Background: the outer side of a rover's wheel is an open dish with the hub screws at its bottom. It needs closing against gravel and dust. Heights are outward from the face of the rim's web, diameters about the axle.

Interfaces:
- Web: 30 mm central bore, and six M5 screw heads, 5 mm high and 8.5 mm across, on a 50 mm circle.
- Rim's edge: a recess of 122 mm diameter, with its floor at 20 mm.
- A 20 mm stem through the middle. Its head, 46 mm across, pulls inward with about 2 kN, and that force must reach the web, not the rim's edge.
- A thin decorative plate lies between head and cover. It needs a face at 29 mm that is flat to 48 mm diameter and then falls at 10°.

Eight a year, with no mould. The wheel turns at up to 30 rpm.

The clamping force needs a straight path to the web, so a tubular boss runs from the cover's face down to it. At 32 mm inside and 39 mm outside it surrounds the 30 mm bore and passes the screw heads with 1.25 mm to spare. Its 390 mm² carry 2 kN at about 5 MPa, low enough for nylon.

The rest is a shell about 2 mm thick: flat in the middle, then a 10° cone. Its lip, 6 mm wide, sits in the rim's recess with 0.3 mm at the side and 0.3 mm below. The boss therefore lands first, and the rim's edge is spared the clamping force. The small gap alone keeps gravel out, but not fine dust. Once the stem is tight, it is therefore closed all round with a 3 mm bead of neutral-cure silicone sealant, which is cut to take the cover off.

Boss and shell in one piece would mean much turning from a thick blank. Sintering PA12 powder makes them together without a mould, and paint closes the surface.

CAD program (FreeCAD, mm):

```python
"""Wheel cover. z runs outward along the axle from the tyre's middle, so the web's face is at z = 21."""

import math
import FreeCAD as App
import Part
from FreeCAD import Vector

PILOT_D = 30
STEM_D = 20
RIM_SPLIT = 17
RIM_WEB_T = 4
RECESS_D = 122
RECESS_Z = 41
COVER_Z, COVER_T, COVER_FLAT_R, COVER_SLOPE = 50, 2, 24, 10


def section(outside, inside):
    """The half section between two sides, to be revolved."""
    points = [Vector(x, 0, z) for x, z in outside + inside[::-1]]
    return Part.Face(Part.makePolygon(points + points[:1]))


def band(inner, outer, z0, z1):
    """The half section of a plain ring or groove, from its diameters."""
    return section([(outer / 2, z0), (outer / 2, z1)], [(inner / 2, z0), (inner / 2, z1)])


def revolve(face):
    """A full turn about the axle."""
    return face.revolve(Vector(0, 0, 0), Vector(0, 0, 1), 360)


def make_wheel_cover():
    edge, skirt, hole, under = RECESS_D / 2 - 0.3, RECESS_Z + 0.3, STEM_D / 2 + 0.3, COVER_Z - COVER_T  # a bead of sealant closes the gap round the edge
    low = COVER_Z - (edge - COVER_FLAT_R) * math.tan(math.radians(COVER_SLOPE))
    cover = revolve(section([(edge, skirt), (edge, low), (COVER_FLAT_R, COVER_Z)], [(edge - 6, skirt), (edge - 6, low - 1), (COVER_FLAT_R, under), (hole, under), (hole, COVER_Z)]))
    boss = revolve(band(PILOT_D + 2, PILOT_D + 9, RIM_SPLIT + RIM_WEB_T, under))  # the boss that the stem's head clamps to the web
    return cover.fuse(boss).removeSplitter()


result = make_wheel_cover()
Part.show(result)
```
